A hand clamp holds a glass ball joint between two hinged forks, and this spring shuts it until a wheel locks it. All from the hinge axis:
- The hinge carries a sleeve 7 mm outside; the forks' ears leave 16 mm of width.
- Behind the hinge the fork tails lie parallel, 12.5 mm above and below, with the clamp shut.
- Squeezing the tails opens the clamp by 24.4 degrees.
- The locking wheel begins 12.5 mm behind the hinge.
- Closing force at least 7 N, 42 mm in front of the hinge.
- Finger force at most 25 N, 25 mm behind it, fully open.
- Solvent drips and washing.
- 300 a year.

The sleeve is a ready arbor, so this is a torsion spring with two straight legs that push the tails apart, coiled from stainless spring wire against solvent and water.

I aim for 8 N at the jaws: 8 x 42 = 336 N mm. With 1.8 mm wire on a 10 mm mean diameter and 6.3 turns, the rate is about 8.6 N mm per degree. The spring is therefore fitted some 39 degrees tighter than it lies free: it is coiled with its legs 99 degrees apart, and the program draws it in the shut clamp, where they stand 60 degrees apart. Opening adds 24.4 x 8.6 = 210 N mm, which makes 22 N at the fingers and about 950 MPa in the wire, a fair load for hard-drawn spring wire.

The coil is 8.2 mm inside, so it stays free of the sleeve as it winds tighter, and 14.5 mm long between the ears. The legs are 14.8 mm, slanted 30 degrees, and touch the tails about 10 mm behind the hinge, short of the wheel.

CAD program (CadQuery, mm):

```python
"""Clamp spring, drawn as fitted in the shut clamp, with the hinge axis as z.

Not the shape to coil: the legs stand 60 degrees apart here, and 99 when the spring lies free.
"""

import cadquery as cq

SPRING_WIRE, SPRING_R, SPRING_PITCH, SPRING_SPREAD, SPRING_LEG = 1.8, 5, 2, 30, 14.8  # shuts the forks with 8 N until the wheel locks them
SPRING_ANGLE = 6 * 360 + 180 - 2 * SPRING_SPREAD


def wound(radius, pitch, turns, d):
    """Right-handed coil about z that starts on +x, in half turns."""
    def part(turn):
        path = cq.Wire.makeHelix(pitch, pitch * turn, radius)
        return cq.Workplane("XZ", origin=(radius, 0, 0)).circle(d / 2).sweep(path, isFrenet=True).val()
    half, count = part(0.5), int(turns * 2)
    parts = [half] * count + ([part(turns - count / 2)] if turns > count / 2 else [])
    first, *rest = [p.moved(cq.Location((0, 0, k * pitch / 2), (0, 0, 1), 180 * k)) for k, p in enumerate(parts)]
    return cq.Workplane(obj=first).union(cq.Workplane().newObject(rest), glue=True, tol=1e-3)


spring = wound(SPRING_R, SPRING_PITCH, SPRING_ANGLE / 360, SPRING_WIRE)
legs = [
    cq.Workplane("XZ", origin=(SPRING_R, 0, 0))
    .circle(SPRING_WIRE / 2)
    .extrude(way * SPRING_LEG)
    .val()
    .moved(cq.Location((0, 0, SPRING_PITCH * a / 360), (0, 0, 1), a))
    for a, way in ((0, 1), (SPRING_ANGLE, -1))
]

result = spring.union(cq.Workplane().newObject(legs), glue=True, tol=1e-3)
```
